- Needed: 1,200 a year, for an air-cooled outdoor motor.
- Job: cover the winding's underside, let cooling air out, and stop solids of 2.5 mm.
- Datum: motor axis, and the tops of the frame's ribs as height 0.
- It rests on twelve ribs, 2.8 mm wide, at 0°, 30°, 60° and so on, and is glued to them with epoxy. Air passes between them out to radius 51.7, except at 45°, where a floor level with the ribs' tops closes the field round the lead lining.
- Walls round it: 80 mm diameter inside, 105 mm outside. In each of the eleven open fields a vent cuts through the outer wall, from height -2.8 to 2.2. The inner wall has a round keyway of radius 3.5, centred at radius 41.8, at 180°.
- Wires and their splice lie above it, from height 0.95, out to radius 47.9.
- At 45° a lead lining 19.4 mm wide stands up through this plane; the part must leave it free.
- No load but air and vibration. Rain, up to 130 °C.

This is a flat guard with many narrow openings and almost no load. Laser-cut 5052-H32 sheet needs no tool, resists rain and takes black anodising. At 0.76 mm thick it stays 0.19 mm below the splice, less the film of glue, so it is pressed down on the ribs while the glue sets.

The ring is 104.7 mm outside and 80.3 mm inside, 0.15 mm clear of each wall. A round tongue enters the keyway, so the slots always fall between the ribs.

The sheet is closed under the wires. Outside them, two rows of slots lie at radii 48.3 and 50.4. Each slot is 1 mm wide, well under the 2.5 mm limit. Above the sheet's edge, the vents in the outer wall stay open 1.44 mm high, which is under it too. The eleven open fields give 22 slots and about 500 mm² of outlet, since the ribs cover the slots' tips. The bridges between slots are 1.6 mm wide and hide behind the ribs, where no air could pass anyway.

At 45° the ring has a 20 mm gap, which clears the lead lining by 0.3 mm a side.

CAD program (CadQuery, mm):

```python
"""Shield."""

from math import cos, degrees, radians, sin
import cadquery as cq

MOTOR_D = 108.6
MOTOR_R = MOTOR_D / 2
RIBS = 12
LEAD_ANGLE = 45
NECK_D = 80
SHIELD_ROOM_D = 105
SEAT_D = 78
KEY_ANGLE = 180
KEY_R = 3.5
KEY_DEPTH = 0.7
KEY_AT, RIB_STEP = SEAT_D / 2 - KEY_DEPTH + KEY_R, 360 / RIBS
OPEN_WINDOWS = [LEAD_ANGLE + k * RIB_STEP for k in range(1, RIBS)]
SLOT_RADII, SLOT_W = (48.3, 50.4), 1
SHIELD_T, SHIELD_PLAY, SHIELD_GAP = 0.76, 0.3, 20
SLOT_BRIDGE = 1.6  # behind each rib


def polar(r, angle):
    return r * cos(radians(angle)), r * sin(radians(angle))


def arc_slots():
    slots = cq.Workplane("XY")
    for r in SLOT_RADII:
        span = RIB_STEP - degrees((SLOT_BRIDGE + SLOT_W) / r)
        inner, outer = r - SLOT_W / 2, r + SLOT_W / 2
        for a in OPEN_WINDOWS:
            start, end = a - span / 2, a + span / 2
            start_tip = cq.Vector(*polar(r, start)) + cq.Vector(*polar(SLOT_W / 2, start - 90))
            end_tip = cq.Vector(*polar(r, end)) + cq.Vector(*polar(SLOT_W / 2, end + 90))
            slots = (
                slots.moveTo(*polar(outer, start))
                .threePointArc(polar(outer, a), polar(outer, end))
                .threePointArc((end_tip.x, end_tip.y), polar(inner, end))
                .threePointArc(polar(inner, a), polar(inner, start))
                .threePointArc((start_tip.x, start_tip.y), polar(outer, start))
                .close()
            )
    return slots.extrude(SHIELD_T)


key = (
    cq.Workplane("XY")
    .pushPoints([polar(KEY_AT, KEY_ANGLE)])
    .circle(KEY_R - SHIELD_PLAY / 2)
    .extrude(SHIELD_T)
)

gap = (
    cq.Workplane("XY")
    .box(MOTOR_R, SHIELD_GAP, SHIELD_T, centered=(False, True, False))
    .rotate((0, 0, 0), (0, 0, 1), LEAD_ANGLE)
)

shield = (
    cq.Workplane("XY")
    .circle((SHIELD_ROOM_D - SHIELD_PLAY) / 2)
    .circle((NECK_D + SHIELD_PLAY) / 2)
    .extrude(SHIELD_T)
    .union(key)
    .cut(gap)
    .cut(arc_slots())
)

result = shield
```
